Behind a robot's elbow, three servo motors are fitted and serviced through an opening that needs a watertight lid. Positions are (across, up) in mm from the elbow's axis and the arm's middle. The opening's corners are (-137, 198), (-30, 77), (137, 77), (137, 353) and (-137, 353). The milled seat round it ends at (-152, 176), (-44, 56), (158, 56), (158, 372) and (-152, 372), with these corners rounded to radii of 16, 20, 24, 43 and 43, and can be tapped anywhere. A soft gasket, 1.6 mm when squeezed, lies between. The motors end level with the seat, and their cables cross up to 11 mm beyond it. Inside is air at up to 0.25 bar, outside are washing jets. The lid rides on the arm, so it should be light. We make 300 a year.

The cables need 11 mm beyond the seat, so a flat plate won't do. The lid is a shallow tub with a flange, sand-cast in A356: light, and cheap in patterns at this number.

The tub rises 16 mm from the milled face and has a 5 mm roof. That leaves 11 mm inside, and the gasket adds 1.6. Its walls lean 5°, so it leaves the sand easily.

The flange is 8.5 mm thick and follows the seat's outline. Twelve M6 screws hold it, at most 110 mm apart, so the soft gasket is pressed all round. The air's push is small: 0.025 MPa on about 69,000 mm² is 1,730 N, or 144 N a screw.

Each screw has a spot face 1.5 mm deep, because the flange's outer side stays as cast and a head would sit crooked on it.

The part in build123d (millimetres):

```python
"""Rear lid."""

import math
from functools import cache
from typing import NamedTuple
from build123d import *

STOCK = 3
SPOT_FACE = 1.5  # how deep a cast cover or pad is faced under each screw's head
GASKET = 1.6
PITCH = {4: 0.7, 5: 0.8, 6: 1, 8: 1.25, 10: 1.5, 12: 1.75, 16: 2, 20: 1.5, 24: 3, 32: 1.5}
CLEARANCE = {4: 4.5, 5: 5.5, 6: 6.6, 8: 9, 10: 11, 12: 13.5, 16: 17.5}
HEAD = {4: 7, 5: 8.5, 6: 10, 8: 13, 10: 16, 12: 18, 16: 24}


def spot(way, at, u=0, v=0):
    return Vector({"x": (at, u, v), "y": (u, at, v), "z": (u, v, at)}[way[-1]])


def sense(way):
    return -1 if way[0] == "-" else 1


def along(way):
    return spot(way, sense(way))


def polar(radius, angle, centre=(0, 0)):
    return centre[0] + radius * math.cos(math.radians(angle)), centre[1] + radius * math.sin(math.radians(angle))


def grown(corners, by):
    """A convex outline, taken anticlockwise, with every side moved outward."""
    out = []
    for before, here, after in zip(corners[-1:] + corners[:-1], corners, corners[1:] + corners[:1]):
        a, b = (Vector(q[1] - p[1], p[0] - q[0]).normalized() for p, q in ((before, here), (here, after)))
        shift = (a + b) * (by / (1 + a.dot(b)))
        out.append((here[0] + shift.X, here[1] + shift.Y, here[2] + by))
    return out


def rounded_face(points, radii):
    """A polygon in space whose corners are rounded."""
    ends, edges = [], []
    for before, here, after, radius in zip(points[-1:] + points[:-1], points, points[1:] + points[:1], radii):
        a, b = (before - here).normalized(), (after - here).normalized()
        half = math.radians(a.get_angle(b)) / 2
        reach = radius / math.tan(half)
        ends.append((here + a * reach, here + (a + b).normalized() * (radius / math.sin(half) - radius) if radius else None, here + b * reach))
    for (start, middle, end), following in zip(ends, ends[1:] + ends[:1]):
        if middle is not None:
            edges.append(Edge.make_three_point_arc(start, middle, end))
        if (following[0] - end).length > 1e-6:
            edges.append(Edge.make_line(end, following[0]))
    return Face(Wire(edges))


def sketch(way, at, corners):
    """A sketch across a way; each corner is (u, v) or (u, v, radius)."""
    return rounded_face([spot(way, at, *c[:2]) for c in corners], [c[2] if len(c) > 2 else 0 for c in corners])


def section(way, profile, centre=(0, 0)):
    """Half a section through an axis; each corner is (r, at) or (r, at, radius)."""
    return rounded_face([spot(way, c[1], centre[0] + c[0], centre[1]) for c in profile], [c[2] if len(c) > 2 else 0 for c in profile])


def axis_of(way, centre=(0, 0)):
    return Axis(spot(way, 0, *centre), along(way))


def edges_at(shape, way, at):
    return [e for e in shape.edges() if all(abs((e @ t).dot(spot(way, 1)) - at) < 1e-3 for t in (0, 0.3, 0.7))]


def slab(way, start, end, corners, draft=0, edges=(0, 0)):
    """A sketch drawn from start to end, narrowing by the draft, with its two rims rounded."""
    face, run = sketch(way, start, corners), spot(way, end - start)
    face = face if face.normal_at().dot(run) > 0 else -face
    solid = Solid.extrude_taper(face, run, draft) if draft else Solid.extrude(face, run)
    for at, radius in zip((start, end), edges):
        solid = solid.fillet(radius, edges_at(solid, way, at)) if radius else solid
    return solid


def drum(way, start, end, d, centre=(0, 0), draft=0, edge=0):
    narrow = d / 2 - abs(end - start) * math.tan(math.radians(draft))
    return Solid.revolve(section(way, [(0, start), (d / 2, start), (narrow, end, edge), (0, end)], centre), 360, axis_of(way, centre))


def standing(way, at, centre=(0, 0), turn=0):
    """The place of a piece whose own z runs along the way; its x is turned from u toward v."""
    return Plane(spot(way, at, *centre), x_dir=spot(way, 0, *polar(1, turn)), z_dir=along(way)).location


class Holes(NamedTuple):
    """Drilled holes that open toward the way. kind: plain, reamed or tapped; blind ones end in the drill's point."""

    way: str
    at: float
    points: list
    d: float
    depth: float
    kind: str = "plain"
    blind: bool = False
    above: float = 0  # how far the surface may stand above "at"

    @property
    def drill(self):
        return {"plain": self.d, "reamed": round(self.d - 0.3, 1), "tapped": round(self.d - PITCH.get(self.d, 0), 1)}[self.kind]

    @property
    def drilled(self):
        return self.depth + (2 * PITCH[self.d] if self.blind and self.kind == "tapped" else 0)

    def solids(self):
        profile = [(0, self.above), (self.d / 2, self.above), (self.d / 2, -self.depth)]
        if self.blind and self.drill < self.d:
            profile += [(self.drill / 2, -depth) for depth in sorted({self.depth, self.drilled})]
        profile.append((0, -self.drilled - 0.3 * self.drill * self.blind))
        hole = Solid.revolve(section("+z", profile), 360, Axis.Z)
        return [hole.moved(standing(self.way, self.at, p)) for p in self.points]

    def threads(self):
        ends = self.at, self.at - sense(self.way) * self.depth
        return [{"male": False, "d": self.d, "pitch": PITCH[self.d], "from": list(spot(self.way, ends[0], *p)), "to": list(spot(self.way, ends[1], *p))} for p in self.points if self.kind == "tapped"]


class Bolts(NamedTuple):
    """A set of cap screws whose heads bear at "at" and look toward the way; grip is what they clamp.

    Like all nuts and plugs, they are set with anaerobic thread locker, which also seals the threads that run through a wall.
    """

    way: str
    at: float
    points: list
    size: int
    length: int
    grip: float

    def clear(self, depth=None, above=0):
        return Holes(self.way, self.at, self.points, CLEARANCE[self.size], depth or self.grip, above=above)

    def tapped(self, through=None):
        depth = through or math.ceil(self.length - self.grip + 1.5 * PITCH[self.size])
        return Holes(self.way, self.at - sense(self.way) * self.grip, self.points, self.size, depth, "tapped", not through)

    def sunk(self, height):
        return Sinks(self.way, self.at, self.points, HEAD[self.size] + 2, height)

    def places(self):
        return [standing(self.way, self.at, p) for p in self.points]


class Sinks(NamedTuple):
    """Spot faces and counterbores, with their floor at "at"."""

    way: str
    at: float
    points: list
    d: float
    height: float

    def solids(self):
        return [drum(self.way, self.at, self.at + sense(self.way) * self.height, self.d, p) for p in self.points]


class Flat(NamedTuple):
    """A face that is milled within an outline."""

    way: str
    at: float
    corners: list

    def solids(self):
        return [slab(self.way, self.at, self.at + sense(self.way) * (STOCK + 1), self.corners)]


def machine(*features):
    """Takes faces, seats and holes from the part that is being built."""
    if features:
        add([solid for feature in features for solid in feature.solids()], mode=Mode.SUBTRACT)


REAR = 110
LEFT = -153
RIGHT = 160
TOP = 372
REAR_LID = [(LEFT + 1, 176, 16), (-44, 56, 20), (RIGHT - 2, 56, 24), (RIGHT - 2, TOP, 43), (LEFT + 1, TOP, 43)]
REAR_WINDOW = [(-137, 198, 16), (-30, 77, 16), (137, 77, 22), (137, 353, 20), (-137, 353, 20)]
LID_FLANGE = 8.5
LID_WALL = 4
REAR_LID_DEPTH = 16
LID_GRIP = LID_FLANGE - SPOT_FACE + GASKET
REAR_LID_BOLTS = Bolts("+x", REAR + LID_GRIP, [(-105, 364), (0, 364), (110, 364), (149, 300), (149, 220), (149, 144), (138, 68), (55, 65), (-28, 65), (-84, 119), (-141, 180), (-146, 275)], 6, 20, LID_GRIP)


def lid_casting(way, face, outline, window, depth):
    """A flanged tub that stands on the gasket over a window."""
    with BuildPart() as lid:
        add(slab(way, face - STOCK, face + LID_FLANGE, outline, 2))
        add(slab(way, face - STOCK, face + depth, grown(window, LID_WALL - 1), 5, (0, 5)))
        add(slab(way, face - STOCK, face + depth - LID_WALL - 1, grown(window, -1.5), 5, (0, 2)), mode=Mode.SUBTRACT)
    return lid.part


REAR_LID_CUTS = [Flat("-x", REAR + GASKET, grown(REAR_LID, 5)), REAR_LID_BOLTS.sunk(SPOT_FACE), REAR_LID_BOLTS.clear(LID_FLANGE - SPOT_FACE)]


@cache
def rear_lid_casting():
    with BuildPart() as lid:
        add(lid_casting("x", REAR + GASKET, REAR_LID, REAR_WINDOW, REAR_LID_DEPTH))
    return lid.part


def through(bolts, start, end, points=None):
    return Holes("+z", end, points or bolts.points, CLEARANCE[bolts.size], end - start)


with BuildPart() as lid:
    add(rear_lid_casting())
    machine(*REAR_LID_CUTS)

result = lid.part
```
